The still housing of a rotary chuck cylinder feeds oil to a sleeve, collects its leak and guards the rotor. From its rear face (z = 0, y up), four M5 screws on 105 mm, through a rear ring 10 mm thick, and a 4 mm pin at 70° clamp it round a 91 mm cover, whose flange starts at z = 4. The 113.85 mm sleeve ends at z = 63, with oil grooves at 29.5 and 41.5, O-rings at 24.1, 35.5 and 46.9, and drains underneath at 18.5 and 52.5. The rotor turns at 7,000 rpm: 114.6 mm across from z = 64.5, then 156 mm from 74.5, with a joint at 94.5 to be covered. Both sides need two 3/8 pipe ports for 4 MPa. A G1 drain faces down within 140 mm of the axis, in a fork for a 49 mm round. A 6 mm key must reach rotor screws at radius 70 mm. An M6 × 0.75 breather on top must meet the sleeve's vent groove, which lies from z = 18 to 21.5. Up to 10 L/min leaks in; 3,000 are made a year.

The leak needs a closed sump under the sleeve, and 3,000 a year pays for a die. So this is A356, gravity die cast round one sand core, with 2 mm of stock on the machined faces.

The 114 mm bore seals on the sleeve's O-rings. At each port it opens to 115 mm with ramps of about 20°, so the rings pass the holes uncut. The wall there is about 4.9 mm, and 4 MPa gives 4 × 57.5 / 4.9 = 47 MPa.

Two windows, 48 mm wide, lead to the sump on either side of the O-ring zone. In front, a 5.5 mm gutter takes thrown oil, and two 2 mm lips with a drained groove between them surround the rotor at 0.35 mm. The 160 mm shroud bore beyond stays dry and reaches z = 102, past the joint.

The drain boss is 49 mm across, with its face 125 mm from the axis. Two 16 mm holes on a 147 mm circle, each between two ribs, admit the key.

CAD program (CadQuery, mm):

```python
"""Housing."""

import math
import cadquery as cq

BREAK, CHAMFER = 0.3, 0.5
LEAD_ALONG, LEAD_ACROSS = 1.8, 0.65  # 20 degree lead-in where an O-ring enters
BREATHER_THREAD = (6, 0.75)
PORT_THREAD, DRAIN_THREAD = (16.662, 1.337), (33.249, 2.309)  # Rp 3/8 and G1 pipe threads
RING_T = 10
RING_SCREW_CIRCLE = 105
RING_SCREW_HOLE = 5.5
HOUSING_L = 102
LIP_BORE, LIP_T = 91.4, 4  # the inner lip that the ring screws clamp
STOCK = 2  # cast on wherever the housing is machined
BARREL_D, BARREL_ROOT_D, BARREL_BLEND = 121.5, 128, 4
SHOULDER, SHOULDER_R, SHOULDER_LAP = 61, 3, 2.5  # ribs and pads run into the shoulder by the lap
SHROUD_D, SHROUD_END_D = 169, 167
PARTING = SHOULDER + SHOULDER_R
SHROUD_BORE = 160  # the shroud is dry: it guards the flange, and the key holes open into it
GUTTER_D, GUTTER_FROM, GUTTER_W = 121, 60, 5.5  # takes the oil that the slinger throws, and opens into the sump
LABYRINTH_LIP, CATCH_W, CATCH_DRAIN_D, CATCH_DRAINS = 2, 4, 3, (-8, 0, 8)  # two unbroken lips round the slinger; the groove between them drains to the sump
SUMP_BACK, SUMP_KNEE, SUMP_FRONT, SUMP_WALL = 5, 37, 99, 5
SUMP_HEEL_R, SUMP_KNEE_R, SUMP_FLOOR_R = 95, 116.5, 117.5
SUMP_W, SUMP_TAPER, SUMP_DRAFT, SUMP_FRONT_DRAFT = 128, 6, 4, 2  # width at the axis and parting; degrees
SUMP_ROUND, SUMP_EDGE, SUMP_CROWN, SUMP_ROOT = 8, 6.5, 60, 12
ROOM_FROM, WINDOW_W, WINDOW_TO, BRIDGE_FROM, BRIDGE_TO, BRIDGE_D = 48, 48, 64, 21.5, 51, 126  # the sump's room and its two windows
DRAIN_BOSS_D, DRAIN_FACE = 49, 125
PAD_W, PAD_H, PAD_R = 139, 48, 9  # the machined faces
PAD_KNEE_W, PAD_KNEE_H, PAD_ROOT_W, PAD_ROOT_H = 151, 66, 158, 70
PAD_KNEE_ACROSS, PAD_KNEE_UP, PAD_CROWN_ACROSS, PAD_CROWN_UP = 17, 15, 55, 40
RIB_ANGLES = (20, 40, 60, 120)  # to each side of the breather
RIB_FOOT_R, RIB_KNEE_R, RIB_TIP_R, RIB_KNEE, RIB_NOSE = 56, 74.5, 83.5, 18, 10
RIB_T, RIB_ROOT_T, RIB_EDGE = 6, 8.4, 2.8
WEB_ANGLE, WEB_UNDER = 3.5, 1.5  # a web fills the cleft between a pad and the rib beside it
BLEND, SMALL_BLEND = 3, 2
ACCESS_D, ACCESS_CIRCLE, ACCESS_ANGLE = 16, 147, 30
PORT_FACE, PORT_OFFSET, PORT_SPOT_D = 74, 17, 22
PORT_TAPPED, PORT_DRILLED, PORT_CORE, PORT_HOLE = 12, 14.5, 15, 5
PORT_RECESS_D, PORT_RECESS_W, PORT_RECESS_RAMP = 115, 5.4, 1.4  # lets the sleeve's O-rings pass a port's edge
BREATHER_Z = 18.5
BREATHER_FACE = 60.5
BREATHER_SPOT_D = 14
BEARING_W = 10
DOWEL_HOLE = 4.3
SLEEVE_DOWEL_ANGLE = 70
SLEEVE_D = 114
WEB = 35
SLEEVE_L = WEB + 2 * BEARING_W
OIL_PITCH = 12
COVER_FLANGE = 4
HOUSING_AT = RING_T
SLEEVE_AT = HOUSING_AT + LIP_T + COVER_FLANGE
PUSH_AT, PULL_AT = (SLEEVE_AT + (SLEEVE_L + way * OIL_PITCH) / 2 for way in (-1, 1))  # the port nearer the spindle pulls
CATCH_Z = GUTTER_FROM + GUTTER_W + LABYRINTH_LIP + CATCH_W / 2  # in the housing
SHROUD_FLOOR = CATCH_Z + CATCH_W / 2 + LABYRINTH_LIP
SPOT_H = 20


def tan(degrees):
    return math.tan(math.radians(degrees))


def on_circle(diameter, angles):
    return [(diameter / 2 * math.cos(math.radians(a)), diameter / 2 * math.sin(math.radians(a))) for a in angles]


RING_SCREWS = on_circle(RING_SCREW_CIRCLE, range(0, 360, 90))
SLEEVE_DOWEL = on_circle(RING_SCREW_CIRCLE, [SLEEVE_DOWEL_ANGLE])
ACCESS_HOLES = on_circle(ACCESS_CIRCLE, (90 - ACCESS_ANGLE, 90 + ACCESS_ANGLE))
PORTS = [(-PORT_OFFSET, PUSH_AT - HOUSING_AT), (PORT_OFFSET, PULL_AT - HOUSING_AT)]  # y and z, in each pad


def outline(points, *rounds):
    """A polygon's sketch, with its fillets as (radius, corner, corner...)."""
    sketch = cq.Sketch().face(cq.Wire.makePolygon([cq.Vector(*p) for p in points], close=True))
    for radius, *corners in rounds:
        places = [cq.Vector(*c) for c in corners]
        sketch = sketch.reset().vertices().filter(lambda v: any((v.Center() - p).Length < 1e-6 for p in places)).fillet(radius)
    return sketch.reset()


def new_edges(before, shapes, combined):
    """The edges where the shapes run into what was there before."""
    old = cq.Compound.makeCompound([e for body in (before, *shapes) for e in body.edges().vals()])

    def is_new(edge):
        spots = [edge.positionAt(t, mode="parameter") for t in (0.3, 0.7)]
        return any(cq.Vertex.makeVertex(*p.toTuple()).distance(old) > 1e-3 for p in spots)

    return combined.edges().filter(lambda e: e.Center().z > -STOCK / 2 and is_new(e))


def barrel():
    """The barrel round the sleeve and the shroud over the rotor's flange."""
    root, corner = (BARREL_ROOT_D / 2, SHOULDER), (SHROUD_D / 2 + 0.1, SHOULDER)
    points = [(0, -STOCK), (BARREL_D / 2, -STOCK), root, corner, (SHROUD_END_D / 2, HOUSING_L + STOCK), (0, HOUSING_L + STOCK)]
    sketch = outline(points, (BARREL_BLEND, root), (SHOULDER_R - 0.1, corner))
    return cq.Workplane("XZ").placeSketch(sketch).revolve(360, (0, 0, 0), (0, 1, 0))


def pads():
    """Both port pads, which swell from their faces toward the shroud."""

    def view(plane, face, swell, root, knee, crown):
        half = [((face - (swell - face) * STOCK / knee) / 2, -STOCK), (swell / 2, knee), (root / 2, SHOULDER + SHOULDER_LAP)]
        sketch = outline([*half, *[(-x, z) for x, z in half[::-1]]], (crown, (swell / 2, knee), (-swell / 2, knee)))
        return cq.Workplane(plane).workplane(offset=-SHROUD_D).placeSketch(sketch).extrude(2 * SHROUD_D)

    across = view("XZ", PAD_W, PAD_KNEE_W, PAD_ROOT_W, PAD_KNEE_ACROSS, PAD_CROWN_ACROSS)
    up = view("YZ", PAD_H, PAD_KNEE_H, PAD_ROOT_H, PAD_KNEE_UP, PAD_CROWN_UP)
    part = across.intersect(up)
    return part.edges().filter(lambda e: abs(e.Center().x) > PAD_W / 3 and abs(e.Center().y) > PAD_H / 3).fillet(PAD_R)


def sump(wall=0):
    """The sump, whose floor falls toward the drain; with a wall, the room inside it."""
    heel, knee, crown, toe = (SUMP_HEEL_R - wall / 2, SUMP_BACK + wall), (SUMP_KNEE_R - wall, SUMP_KNEE + wall / 4), (SUMP_FLOOR_R - wall, PARTING), (SUMP_KNEE_R - wall, SUMP_FRONT - wall)
    widest, start = SUMP_W / 2 - wall, ROOM_FROM if wall else SUMP_ROOT
    floor = outline([(0, heel[1]), heel, knee, crown, toe, (0, toe[1])], (SUMP_ROUND - wall * 0.7, heel, knee, toe), (SUMP_CROWN, crown))
    part = cq.Workplane("XZ").placeSketch(floor).revolve(360, (0, 0, 0), (0, 1, 0))

    side = outline(
        [(widest - PARTING * tan(SUMP_DRAFT), 0), (widest, PARTING), (widest - (HOUSING_L - PARTING) * tan(SUMP_FRONT_DRAFT), HOUSING_L), (-SUMP_W, HOUSING_L), (-SUMP_W, 0)],
        (SUMP_CROWN, (widest, PARTING)),
    )
    face = side.faces().val().moved(cq.Location(cq.Plane.named("XZ")))
    part = part.intersect(cq.Workplane(obj=cq.Solid.extrudeLinear(face, cq.Vector(-tan(SUMP_TAPER), -1, 0) * DRAIN_FACE)))
    part = part.intersect(part.mirror("YZ"))
    part = part.intersect(cq.Workplane("XZ", origin=(0, -start, 0)).rect(4 * SUMP_W, 4 * SUMP_W).extrude(SUMP_W))

    rims = [e for f in part.faces().vals() if abs(f.normalAt().x) > 0.9 for e in f.Edges()]
    rims = [e for e in rims if sum(e.isSame(other) for other in rims) == 1 and e.Center().y < -start - 1]
    return part.newObject(rims).fillet(SUMP_EDGE - wall * 0.7)


def rib():
    knee, end = (RIB_KNEE_R, RIB_KNEE), SHOULDER + SHOULDER_LAP
    sketch = outline([(RIB_FOOT_R, 0), knee, (RIB_TIP_R, end), (RIB_FOOT_R, end)], (RIB_NOSE, knee))
    part = cq.Workplane("XZ").workplane(offset=-RIB_ROOT_T).placeSketch(sketch).extrude(2 * RIB_ROOT_T)
    part = part.intersect(
        cq.Workplane("YZ")
        .polyline([(-RIB_T / 2, -STOCK), (RIB_T / 2, -STOCK), (RIB_ROOT_T / 2, PARTING), (-RIB_ROOT_T / 2, PARTING)])
        .close()
        .extrude(SHROUD_D)
    )
    return part.edges().filter(lambda e: abs(e.Center().y) > 1 and e.Center().x > RIB_FOOT_R + 1 and e.Center().z < SHOULDER).fillet(RIB_EDGE)


def drain_boss():
    return cq.Workplane("XZ", origin=(0, -DRAIN_FACE - STOCK, PARTING)).circle(DRAIN_BOSS_D / 2).extrude(SUMP_HEEL_R - DRAIN_FACE)


def housing_skin():
    """The casting's outside, with its machining stock."""
    one_rib = rib()
    ribs = [[one_rib.rotate((0, 0, 0), (0, 0, 1), 90 + side * angle) for side in (-1, 1)] for angle in RIB_ANGLES]
    part = barrel()
    for shapes, radius in (([pads()], BLEND), ([sump()], BLEND), ([drain_boss()], SMALL_BLEND), (ribs[0], SMALL_BLEND), (ribs[1], SMALL_BLEND)):
        before = part
        for shape in shapes:
            part = part.union(shape)
        part = new_edges(before, shapes, part).fillet(radius)
    web = one_rib.translate((-WEB_UNDER, 0, 0))
    webs = [web.rotate((0, 0, 0), (0, 0, 1), 90 + side * angle) for side in (-1, 1) for angle in (RIB_ANGLES[2] + WEB_ANGLE, RIB_ANGLES[3] - WEB_ANGLE)]
    for shape in webs + ribs[2] + ribs[3]:  # the ribs beside the pads run into them without a blend
        part = part.union(shape)
    return part


def sump_room():
    """The sump's room, open to both ends of the sleeve and walled off from the shroud"""
    # the core's edges along the shroud's wall are drawn without their radius
    wall = cq.Workplane("XY").circle(BRIDGE_D / 2).extrude(WINDOW_TO)
    for start, end in ((0, BRIDGE_FROM), (BRIDGE_TO, WINDOW_TO)):
        window = cq.Workplane("XZ", origin=(0, 0, (start + end) / 2)).rect(WINDOW_W, end - start).extrude(BRIDGE_D)
        wall = wall.cut(window.edges("|Y").fillet(BLEND))
    wall = wall.union(cq.Workplane("XY", origin=(0, 0, WINDOW_TO)).circle(SHROUD_D / 2).extrude(HOUSING_L - WINDOW_TO))
    room = sump(SUMP_WALL).cut(wall)
    return (
        room.edges()
        .filter(lambda e: abs(e.Center().y + ROOM_FROM) < 1e-3 and abs(e.Center().x) > ROOM_FROM - SUMP_WALL * 2 and abs(e.tangentAt(0.5).z) > 0.9)
        .fillet(SMALL_BLEND)
    )


LABYRINTH_D = SLEEVE_D + 2 * LEAD_ACROSS  # the sleeve's O-rings pass it
PORT_RECESSES = [[(SLEEVE_D, z - PORT_RECESS_W / 2 - PORT_RECESS_RAMP), (PORT_RECESS_D, z - PORT_RECESS_W / 2), (PORT_RECESS_D, z + PORT_RECESS_W / 2), (SLEEVE_D, z + PORT_RECESS_W / 2 + PORT_RECESS_RAMP)] for _, z in PORTS]
HOUSING_GROOVES = [[(LABYRINTH_D, z - w / 2), (GUTTER_D, z - w / 2), (GUTTER_D, z + w / 2), (LABYRINTH_D, z + w / 2)] for z, w in ((GUTTER_FROM + GUTTER_W / 2, GUTTER_W), (CATCH_Z, CATCH_W))]
# diameter and z, from rear to front
HOUSING_INSIDE = [
    (LIP_BORE + 2 * BREAK, 0), (LIP_BORE, BREAK),
    (LIP_BORE, LIP_T - CHAMFER), (LIP_BORE + 2 * CHAMFER, LIP_T),
    (SLEEVE_D, LIP_T), *PORT_RECESSES[0], *PORT_RECESSES[1],
    (SLEEVE_D, BRIDGE_TO - LEAD_ALONG), (LABYRINTH_D, BRIDGE_TO),
    *HOUSING_GROOVES[0], *HOUSING_GROOVES[1],
    (LABYRINTH_D, SHROUD_FLOOR - CHAMFER), (LABYRINTH_D + 2 * CHAMFER, SHROUD_FLOOR),
    (SHROUD_BORE, SHROUD_FLOOR),
    (SHROUD_BORE, HOUSING_L - CHAMFER), (SHROUD_BORE + 2 * CHAMFER, HOUSING_L),
]
CATCH_DRAIN_L = (SHROUD_D - LABYRINTH_D) / 2

part = housing_skin().cut(sump_room())

# the turned bore and both end faces
blank = [(3 * DRAIN_FACE, HOUSING_L), (3 * DRAIN_FACE, 0)]
turned = cq.Workplane("XZ").polyline([(d / 2, z) for d, z in HOUSING_INSIDE + blank]).close().revolve(360, (0, 0, 0), (0, 1, 0))
part = part.intersect(turned)

# drain
drain = cq.Workplane("XZ", origin=(0, -DRAIN_FACE, PARTING))
part = part.cut(drain.circle(DRAIN_BOSS_D).extrude(SPOT_H))
part = part.cut(drain.circle(DRAIN_THREAD[0] / 2).extrude(SUMP_HEEL_R - DRAIN_FACE))

# holes from the rear
for spots, diameter, depth in (
    (RING_SCREWS, RING_SCREW_HOLE, LIP_T + 1),
    (SLEEVE_DOWEL, DOWEL_HOLE, LIP_T + 1),
    (ACCESS_HOLES, ACCESS_D, SHROUD_FLOOR + 1),
):
    part = part.cut(cq.Workplane("XY").pushPoints(spots).circle(diameter / 2).extrude(depth))

# drains from the catch groove to the sump
part = part.cut(
    cq.Workplane("XZ", origin=(0, -SHROUD_D / 2, CATCH_Z))
    .pushPoints([(x, 0) for x in CATCH_DRAINS])
    .circle(CATCH_DRAIN_D / 2)
    .extrude(-CATCH_DRAIN_L)
)

# ports
for side in (1, -1):
    for diameter, depth in (
        (PORT_SPOT_D, -SPOT_H),
        (PORT_THREAD[0], PORT_TAPPED),
        (PORT_CORE, PORT_DRILLED),
        (PORT_HOLE, PORT_FACE / 2),
    ):
        part = part.cut(cq.Workplane("YZ", origin=(side * PORT_FACE, 0, 0)).pushPoints(PORTS).circle(diameter / 2).extrude(-side * depth))

# breather
breather = cq.Workplane("XZ", origin=(0, BREATHER_FACE, BREATHER_Z))
part = part.cut(breather.circle(BREATHER_SPOT_D / 2).extrude(-SPOT_H))
part = part.cut(breather.circle(BREATHER_THREAD[0] / 2).extrude(BREATHER_FACE / 4))

result = part
```
